Two of these carry an outdoor light bar above flat ground and let it tilt. We need 60,000 a year.

Take the ground as datum. The tilt axis is 40 mm above it. On that axis the bar has a knuckle 40 mm long and 12 mm in diameter, which has to be gripped at its two ends by an M5 x 55 bolt. Washers and nut use 9.4 mm of the bolt, so your part can be 45 mm wide at most along the axis. Across the axis it has 70 mm.

The bar's lower edges lie 19.9 mm to each side of the axis and 16 mm above it when upright, and run past your part at both ends of the knuckle. They must swing 60 degrees each way. One foot may have to hold the full 1 N m alone. Two 5 mm ground screws fix it, driven from above with the bar tilted aside. It stands in rain all year.

The foot has to be a fork that the bolt can close on the knuckle, so I bend it from one piece of 1.5 mm mild steel: a base and two cheeks, 40 mm apart inside and 43 mm outside. At this volume a progressive die pays. Powder coat keeps the rain off; zinc plating under it would also slow rust at scratches.

The swing sets the cheeks' shape. At 60 degrees the bar's edge is 23.8 mm out and 9.2 mm below the axis, so a cheek as wide as the 62 mm base would be hit. I taper the cheeks at 13 degrees to a 7 mm half-width around the pivot, which leaves about 100 degrees each way.

Beside the cheeks the bent edges carry on as flanges 7 mm high, which stiffen the base out to the screws. The slots are 6 x 9.5 mm, 44 mm apart, so 5 mm screws have some room for badly drilled holes. Inside bend radius is 2 mm, more than the sheet's thickness.

CAD program (CadQuery, mm):

```python
"""Foot."""

from math import cos, radians, tan
import cadquery as cq

BRACKET_L = 40
PIVOT_HOLE = 5.5
FOOT_L, FOOT_T, FOOT_BEND, PIVOT_H = 62, 1.5, 2, 40
FLANGE_H, FLANGE_R, CHEEK_R, CHEEK_SLOPE, CHEEK_ROOT_R = 7, 3, 7, 13, 3
SLOT_Y, SLOT_L, SLOT_W = 22, 9.5, 6  # for 5 mm ground screws
FOOT_W = BRACKET_L + 2 * FOOT_T


def mirrored(half):
    return [*half, *((-y, *rest) for y, *rest in reversed(half))]


def cheek_y(z):
    """Half the width of a foot's cheek at height z."""
    return CHEEK_R / cos(radians(CHEEK_SLOPE)) + (PIVOT_H - z) * tan(radians(CHEEK_SLOPE))


CHEEK = [(FOOT_L / 2, FLANGE_H, FLANGE_R), (cheek_y(FLANGE_H), FLANGE_H, CHEEK_ROOT_R), (cheek_y(PIVOT_H + CHEEK_R), PIVOT_H + CHEEK_R, CHEEK_R - 1)]

inside = (
    cq.Workplane("XY", origin=(0, 0, FOOT_T))
    .box(BRACKET_L, 2 * FOOT_L, 2 * PIVOT_H, centered=(True, True, False))
    .edges("|Y and <Z")
    .fillet(FOOT_BEND)
)
channel = (
    cq.Workplane("XY")
    .box(FOOT_W, FOOT_L, 2 * PIVOT_H, centered=(True, True, False))
    .edges("|Y and <Z")
    .fillet(FOOT_BEND + FOOT_T)
    .cut(inside)
)

outline = (
    cq.Workplane("YZ", origin=(-FOOT_W, 0, 0))
    .polyline(mirrored([(FOOT_L / 2, 0), *((y, z) for y, z, r in CHEEK)]))
    .close()
    .extrude(2 * FOOT_W)
)
for y, z, r in CHEEK:
    outline = (
        outline.edges("|X")
        .filter(lambda e: abs(abs(e.Center().y) - y) < 0.01 and abs(e.Center().z - z) < 0.01)
        .fillet(r)
    )

pivot = cq.Workplane("YZ", origin=(-FOOT_W, 0, PIVOT_H)).circle(PIVOT_HOLE / 2).extrude(2 * FOOT_W)
slots = (
    cq.Workplane("XY")
    .pushPoints([(0, SLOT_Y), (0, -SLOT_Y)])
    .slot2D(SLOT_L, SLOT_W, 90)
    .extrude(FOOT_T)
)

result = channel.intersect(outline).cut(pivot).cut(slots)
```
